- **Purpose:** the visible outer side of a floor-standing solvent cabinet.
- **Frame behind it:** corner posts of 50 mm square tube, 1,300 mm over their outsides, with outer corner radii of 3 mm. The frame runs from 100 to 2,100 mm above the floor.
- **Support between:** rails of the same tube at 100–150, 262–312 and 2,050–2,100 mm high; one further post 750–800 mm from the front. All outer faces are flush.
- **Load:** exhaust suction of up to 125 Pa.
- **Surroundings:** clean-room wiping outside, solvent vapour inside.
- **Mass:** keep it low; the cabinet is craned into place.
- **Quantity:** 120 a year, alike on both sides.

The frame already supplies the stiffness, so the skin can be a flat sheet with no folds. I use 1.2 mm stainless 304, laser-cut and brushed.

Its largest unsupported field is 700 mm wide. With its edges held, 125 Pa would bow a strip of that width by about 2.6 mm in bending alone. The sheet also stretches as it bows, which cuts this to as little as 1.3 mm if the posts do not draw in. At 0.8 mm thick the same sums give nearly 9 mm and as little as 1.8 mm, so the suction does not settle the thickness. I keep 1.2 mm because it is 3.4 times as stiff in bending, against a wiping hand and the warping of the welds. That costs 8.2 kg a side. At 1.2 mm the sheet weighs 1.294 × 1.994 × 1.2 × 7.9 = 24.5 kg.

The width is 1,294 mm, 3 mm short of the posts' outsides at each edge. The sheet therefore ends where the flat of the post ends, and its side edges have metal behind them for the weld. The height is 1,994 mm, 3 mm short of the frame at each end, for the same reason: the top and bottom rails are rounded like the posts. At the frame's full 2,000 mm the sheet would stand 3 mm past their flats between the posts, with a gap behind its edge where the weld should go. With no holes and no handed features, the same blank fits left and right.

The model, in OpenSCAD:

```openscad
// Side skin, lying flat about its middle: x runs along the cabinet's depth, y up its height, and the outer face is at z = 0.

$fn = 96;

DEPTH = 1300;
BASE = 100;
TOP = 2100;
TUBE_CORNER = 3;
LINER = 1.2;

w = DEPTH - 2 * TUBE_CORNER;
h = TOP - BASE - 2 * TUBE_CORNER;
t = LINER;

translate([-w / 2, -h / 2, -t])
    cube([w, h, t]);
```
